- Guards a servo's lead where it leaves the case, against tugs and sharp bends.
- Lead: five cores of Ø0.9 mm side by side, 4.5 mm wide.
- Datum: outer face of the case's end wall, at the lead's centre.
- Wall: 1 mm thick. Its notch is 5.8 mm wide and open below until the case is shut; shut, it is 2.4 mm high.
- The lead must slide through freely on the bench, where it is cut and soldered, and be held once the case is shut.
- Room: 7 mm outside the wall, 3 mm inside.
- Outdoors, dust, −5 to 50 °C.
- 100,000 a year.

The lead has to slide first and hold later, so I let the case do the clamping. The slot is 4.6 × 1.0 mm, just loose on the flat lead. The neck round it is 2.75 mm high, and the shut notch leaves 2.4 mm. The missing 0.35 mm closes the slot onto the 0.9 mm cores.

That needs a soft material, so it is a TPE moulding, formed round a blade that draws out along the lead.

A shoulder outside and a 6.6 × 4 mm flange inside trap the wall between them, so a tug goes into the case and not into the solder. Outside, a tail reaches 5.3 mm from the wall and narrows to 5.7 × 2.4 mm over its last 3.6 mm, which spreads the bend. The slot's inner end has a small funnel for threading the lead.

The model, in CadQuery:

```python
"""Strain relief. Its origin is where the lead meets the outside of the case; the lead leaves toward -x."""

import cadquery as cq

WALL = 1
LEAD_IN = 0.3
BOOT_L, BOOT_TIP, BOOT_ROOT, BOOT_R = 5.3, (5.7, 2.4), (5.8, 3), 0.4
FLANGE_AT, FLANGE_T, FLANGE, SHOULDER = 0.7, 1, (6.6, 4), (6.3, 3.4)
NOTCH_W = 5.8
INNER_FLANGE_T = 1
NECK_H, SLOT_W, SLOT_H = 2.75, 4.6, 1  # the lead slides through the slot, and the shut case squeezes the neck onto it


def lead_way():
    """The slot of the strain relief, with a funnel at its inner end."""
    mouth = WALL + 0.05 + INNER_FLANGE_T
    return (
        across(-BOOT_L)
        .slot2D(SLOT_W, SLOT_H)
        .workplane(offset=BOOT_L + mouth - 2 * LEAD_IN)
        .slot2D(SLOT_W, SLOT_H)
        .workplane(offset=2 * LEAD_IN)
        .slot2D(SLOT_W + 2 * LEAD_IN, SLOT_H + 2 * LEAD_IN)
        .loft(ruled=True)
    )


def across(x):
    return cq.Workplane("YZ", origin=(x, 0, 0))


def rounded(width, height, radius):
    return cq.Sketch().rect(width, height).vertices().fillet(radius)


flange = rounded(*FLANGE, 2 * BOOT_R)
boot = (
    across(-BOOT_L)
    .placeSketch(
        rounded(*BOOT_TIP, BOOT_R),
        rounded(*BOOT_ROOT, BOOT_R).moved(cq.Location((0, 0, BOOT_L - FLANGE_AT - FLANGE_T))),
    )
    .loft()
    .union(across(-FLANGE_AT).placeSketch(flange).extrude(-FLANGE_T))
)
rims = [e for f in boot.faces("|X").vals() for e in f.outerWire().Edges()]
boot = boot.newObject(rims).fillet(BOOT_R / 2)
boot = boot.union(across(0).placeSketch(rounded(*SHOULDER, BOOT_R)).extrude(-FLANGE_AT))
# neck and inner flange
boot = (
    boot.union(across(0).placeSketch(rounded(NOTCH_W, NECK_H, BOOT_R)).extrude(WALL + 0.05))
    .union(across(WALL + 0.05).placeSketch(flange).extrude(INNER_FLANGE_T))
    .cut(lead_way())
)

result = boot
```
